All the brush gear of a small 24 V motor should go into its rear bell as one unit, and this is the part that carries it. Origin: motor axis on the bell's floor, z toward the motor, x toward the lead exit, mm.

The bell is 34 across inside, with a notch 22 wide at +x that must be closed out to radius 20. It has four pegs, 5.2 across at the root, 2.5 high and tapered 4 degrees a side, on a 25.4 circle at 45 degrees to x, and M2.5 threads at (±10.2, 0). Screws 2.9 thick pass at (0, ±14.9). A 12 bush flange rises to z 1.

Two brushes, 3 wide and 4 high, slide along y at z 4.5 onto a 10 commutator. Each has a torsion spring of 3.4 inner diameter and a solder tag 0.46 thick. Two 1.6 leads go out at +x and may get pulled. A cover, 1.2 thick, must clip on at z 6.6. Brushes spark and run hot. 10,000 yearly.

Guides, posts and clips in one insulating piece mean moulding. Glass-filled nylon in a V0 grade is stiff, and goes out by itself if a brush sparks.

Four hoods fit over the pegs with 0.1 mm of room and fix position and angle; two screws clamp the 1.5 mm floor. The hoods' tops serve as seats, two for the springs and two for the tags, which stand between ribs.

Each brush slides in a slot 3.2 mm wide. The guides start 6.3 mm from the axis, so only 1.3 mm of brush is unsupported before the commutator. Their walls step down further out, where the spring's arm and the braid must pass.

A tongue 21.7 mm wide closes the notch. Inside it the leads lie side by side in a 2.7 mm channel, which squeezes their 3.2 mm and takes the pull.

Three clips 1 mm thick hold the cover. Bending 0.45 mm over 6.5 mm strains them about 1.6%. Windows in the floor let the mould form their barbs.

Between each spring's stop and the hood beside it, the mould's steel would be only 0.2 mm thick and 2 mm deep, and would soon break. So a web 1.6 mm wide joins the two, from the floor up to z 3.3, which stays 0.2 mm below the spring's leg.

CAD program (FreeCAD, mm):

```python
"""Cartridge base."""

import math

import FreeCAD as App
import Part
from FreeCAD import Vector

SHORT_DRAFT = 4
NOTCH_L = 8
REAR_CIRCLE = 25.4
PEG_D = 5.2
PEG_H = 2.5
TIE_R = 14.9
TIE_HOLE_D = 3.1
CARTRIDGE_D, CARTRIDGE_T, CARTRIDGE_BORE, COVER_T, PLASTIC_DRAFT = 33, 1.5, 12.4, 1.2, 0.6
HOOD_D, PEG_PLAY, CARTRIDGE_CIRCLE, CARTRIDGE_HOLE_D = 7.2, 0.1, 20.4, 2.9  # four hoods on the bell's pegs, and two screws
MOULD_PLAY = 0.2
TONGUE_W, TONGUE_R, EXIT_W, EXIT_H = 21.7, 19.9, 3.5, 5.4
GRIP_W, GRIP_FROM, GRIP_T = 2.6, 15.2, 1.4  # two ribs squeeze the leads by a sixth and take their pull
GRIP_BED_H = 4.6  # a bridge between the ribs keeps the leads side by side under the cover
CARTRIDGE_H = NOTCH_L - MOULD_PLAY
COVER_H, BARB_H = CARTRIDGE_H - COVER_T, CARTRIDGE_H + MOULD_PLAY
BRUSH_W = 3
BRUSH_T = 4
BRUSH_H = 2.5
BRUSH_PLAY = 0.1
GUIDE_T, GUIDE_FROM, GUIDE_STEP, GUIDE_TO = 1.3, 6.3, 7.9, 12.4
SPRING_XY, SPRING_WIRE, SPRING_R, SPRING_PITCH, SPRING_TURNS = (-8.5, 10), 0.4, 1.9, 0.42, 4
ARM_ANGLE = 20
LEG_L = 5.2
SPRING_POST_D = 2.8
STOP_D = 1.6
SPRING_WINDING = 360 * SPRING_TURNS - 90 + ARM_ANGLE
SPRING_RISE = SPRING_PITCH * SPRING_WINDING / 360
SPRING_H = BRUSH_H + BRUSH_T / 2
HOOD_H = SPRING_H - (SPRING_RISE + SPRING_WIRE) / 2
SNAP_ANGLES, SNAP_R, SNAP_ARM_T, SNAP_ARM_W, BARB = (68, 180, 292), 15.1, 1, 3.4, 0.45
TERMINAL_W = 4
TERMINAL_T = 0.46
TERMINAL_RIB_H = 1
WIRE_D = 1.6
REAR_XY = [(REAR_CIRCLE / 2 * math.cos(math.radians(a)), REAR_CIRCLE / 2 * math.sin(math.radians(a)))
           for a in (45, 135, 225, 315)]
CARTRIDGE_XY = [(CARTRIDGE_CIRCLE / 2, 0), (-CARTRIDGE_CIRCLE / 2, 0)]
TERMINAL_XY = REAR_XY[0]
ORIGIN, Z_AXIS = Vector(0, 0, 0), Vector(0, 0, 1)


def slope(height, angle):
    return abs(height) * math.tan(math.radians(angle))


def pillar(d, root, tip, draft, xy=(0, 0)):
    """A drafted boss or core pin, d across at its root."""
    return Part.makeCone(d / 2, d / 2 - slope(tip - root, draft), tip - root, Vector(*xy, root))


def block(x, y, length, width, root, tip, draft=PLASTIC_DRAFT):
    """A drafted block centred on (x, y), length by width at its root."""
    height, inset = tip - root, slope(tip - root, draft)
    # A wedge narrows along its y, which is then turned up to z
    wedge = Part.makeWedge(-length / 2, 0, -width / 2, -width / 2 + inset, -length / 2 + inset,
                           length / 2, height, width / 2, width / 2 - inset, length / 2 - inset)
    wedge.rotate(ORIGIN, Vector(1, 0, 0), 90)
    wedge.translate(Vector(x, y, root))
    return wedge


STOP_XY = (SPRING_XY[0] + SPRING_R + (SPRING_WIRE + STOP_D) / 2, SPRING_XY[1] - LEG_L + 1)
TONGUE_IN_R = TONGUE_R - CARTRIDGE_T


def both_sides(point):
    return [point, (point[0], -point[1])]


def tongue_outline(r, width):
    x, y = math.sqrt(r ** 2 - (width / 2) ** 2), width / 2
    arc = Part.Arc(Vector(x, -y, 0), Vector(r, 0, 0), Vector(x, y, 0)).toShape()
    sides = Part.makePolygon([Vector(x, y, 0), Vector(0, y, 0), Vector(0, -y, 0), Vector(x, -y, 0)])
    return Part.Face(Part.Wire([arc] + sides.Edges))


def cartridge_disc():
    """The disc with its tongue, the commutator's hole and room for the through screws."""
    disc = Part.makeCylinder(CARTRIDGE_D / 2, CARTRIDGE_T)
    disc = disc.fuse(tongue_outline(TONGUE_R, TONGUE_W).extrude(Vector(0, 0, CARTRIDGE_T))).removeSplitter()
    slot_r = (TIE_HOLE_D + 0.5) / 2
    cuts = [Part.makeCylinder(CARTRIDGE_BORE / 2, CARTRIDGE_T)]
    for x, y in both_sides((0, TIE_R)):
        cuts.append(Part.makeCylinder(slot_r, CARTRIDGE_T, Vector(x, y, 0)))
    for y in (TIE_R, -TIE_R - 4):  # the slots run out through the rim
        cuts.append(Part.makeBox(2 * slot_r, 4, CARTRIDGE_T, Vector(-slot_r, y, 0)))
    return disc.cut(cuts)


def snap_windows():
    """Openings in the floor, through which the mould forms the barbs."""
    window = Part.makeBox(1.2, SNAP_ARM_W, BARB_H, Vector(SNAP_R - 1.2, -SNAP_ARM_W / 2, 0))
    return [window.rotated(ORIGIN, Z_AXIS, angle) for angle in SNAP_ANGLES]


def hood_cores():
    """The hollows that take the bell's pegs."""
    return [pillar(PEG_D + 2 * PEG_PLAY, 0, PEG_H + PEG_PLAY, SHORT_DRAFT, xy) for xy in REAR_XY]


def make_cartridge_base():
    """z = 0 lies on the bell's floor, where four pegs centre and clock it and two screws clamp it. The tongue closes the bell's notch."""
    slot, draft = BRUSH_W / 2 + BRUSH_PLAY, PLASTIC_DRAFT
    tx, ty = TERMINAL_XY
    base = cartridge_disc().cut(snap_windows())
    base = base.cut([Part.makeCylinder(CARTRIDGE_HOLE_D / 2, CARTRIDGE_T, Vector(x, y, 0)) for x, y in CARTRIDGE_XY])
    # two hoods carry the springs, and two the terminals
    base = base.fuse([pillar(HOOD_D, CARTRIDGE_T, HOOD_H, 2, xy) for xy in REAR_XY]).removeSplitter()
    base = base.cut(hood_cores())

    # Outer wall of the tongue, with the slot for the leads
    ring = pillar(2 * TONGUE_R, CARTRIDGE_T, CARTRIDGE_H, draft).cut(
        pillar(2 * TONGUE_IN_R, CARTRIDGE_T, CARTRIDGE_H, -draft))
    ring.rotate(ORIGIN, Z_AXIS, 180)  # keeps the seam out of the wall
    wall = ring.common(block(TONGUE_R, 0, TONGUE_R, TONGUE_W, CARTRIDGE_T, CARTRIDGE_H))
    grip_l = TONGUE_IN_R + 0.3 - GRIP_FROM
    grip = [block(x, y, grip_l, GRIP_T, CARTRIDGE_T, COVER_H)  # the leads' grip
            for x, y in both_sides((GRIP_FROM + grip_l / 2, (GRIP_W + GRIP_T) / 2))]
    # the grip's bridge
    bridge = block(GRIP_FROM + GRIP_T / 2, 0, GRIP_T, GRIP_W + GRIP_T, CARTRIDGE_T, GRIP_BED_H)
    base = base.fuse([wall, bridge] + grip).removeSplitter()
    exit_z = EXIT_H - WIRE_D / 2 - 0.3
    base = base.cut(block(TONGUE_R, 0, 2 * CARTRIDGE_T + 0.4, EXIT_W, exit_z, exit_z + NOTCH_L, -draft))

    # Brush guides: the walls step down for the spring's arm and for the braid
    walls = [(0, 2 * slot + GUIDE_T, GUIDE_TO - 0.1, BRUSH_H - BRUSH_PLAY),
             (-slot - GUIDE_T / 2, GUIDE_T, GUIDE_TO, HOOD_H - 0.2),
             (slot + GUIDE_T / 2, GUIDE_T, GUIDE_TO, SPRING_H + 0.3),
             (-slot - GUIDE_T / 2, GUIDE_T, GUIDE_STEP, COVER_H),
             (slot + GUIDE_T / 2, GUIDE_T, GUIDE_STEP, COVER_H)]
    for x, width, end, top in walls:
        guides = [block(gx, gy, width, end - GUIDE_FROM, CARTRIDGE_T, top)
                  for gx, gy in both_sides((x, (GUIDE_FROM + end) / 2))]
        base = base.fuse(guides).removeSplitter()

    # Spring posts, which also locate the cover, and stops for the springs' legs
    posts = [pillar(SPRING_POST_D, HOOD_H, CARTRIDGE_H, draft, xy) for xy in both_sides(SPRING_XY)]
    stops = [pillar(STOP_D + 0.06, CARTRIDGE_T, COVER_H, draft, xy) for xy in both_sides(STOP_XY)]
    base = base.fuse(posts + stops).removeSplitter()
    # a web joins each stop to the hood beside it, where the mould's steel would be too thin
    web = block(STOP_D / 2, 0, STOP_D, STOP_D, CARTRIDGE_T, HOOD_H - 0.2)
    webs = [web.rotated(ORIGIN, Z_AXIS, angle).translated(Vector(*xy, 0))
            for xy, angle in zip(both_sides(STOP_XY), (135, 225))]
    base = base.fuse(webs).removeSplitter()

    # Staggered ribs that hold the terminals upright
    beside, beyond = TERMINAL_T / 2 + 0.55, TERMINAL_W / 2 + 0.55 + MOULD_PLAY / 2
    rib_top = HOOD_H + TERMINAL_RIB_H
    ribs = []
    for side in (1, -1):
        ribs.append(block(tx - beside, side * ty, 1.1, 1.2, HOOD_H, rib_top))
        for end in (1, -1):
            ribs.append(block(tx + beside - 0.6, side * ty + end * beyond, 2.3, 1.1, HOOD_H, rib_top))
            ribs.append(block(tx + beside, side * ty + end * (beyond - 0.9), 1.1, 1, HOOD_H, rib_top))
    base = base.fuse(ribs).removeSplitter()

    # Three snap arms, with a lead-in of 30 degrees on each barb
    tip = BARB_H + 1.3
    points = [(SNAP_R, CARTRIDGE_T), (SNAP_R + SNAP_ARM_T + 0.08, CARTRIDGE_T), (SNAP_R + SNAP_ARM_T - 0.05, tip), (SNAP_R + 0.1, tip),
              (SNAP_R - BARB, BARB_H + 0.35), (SNAP_R - BARB, BARB_H), (SNAP_R, BARB_H)]
    half_w = SNAP_ARM_W / 2 - 0.2
    outline = Part.makePolygon([Vector(r, -half_w, z) for r, z in points + points[:1]])
    arm = Part.Face(outline).extrude(Vector(0, 2 * half_w, 0))
    return base.fuse([arm.rotated(ORIGIN, Z_AXIS, angle) for angle in SNAP_ANGLES]).removeSplitter()


result = make_cartridge_base()
Part.show(result)
```
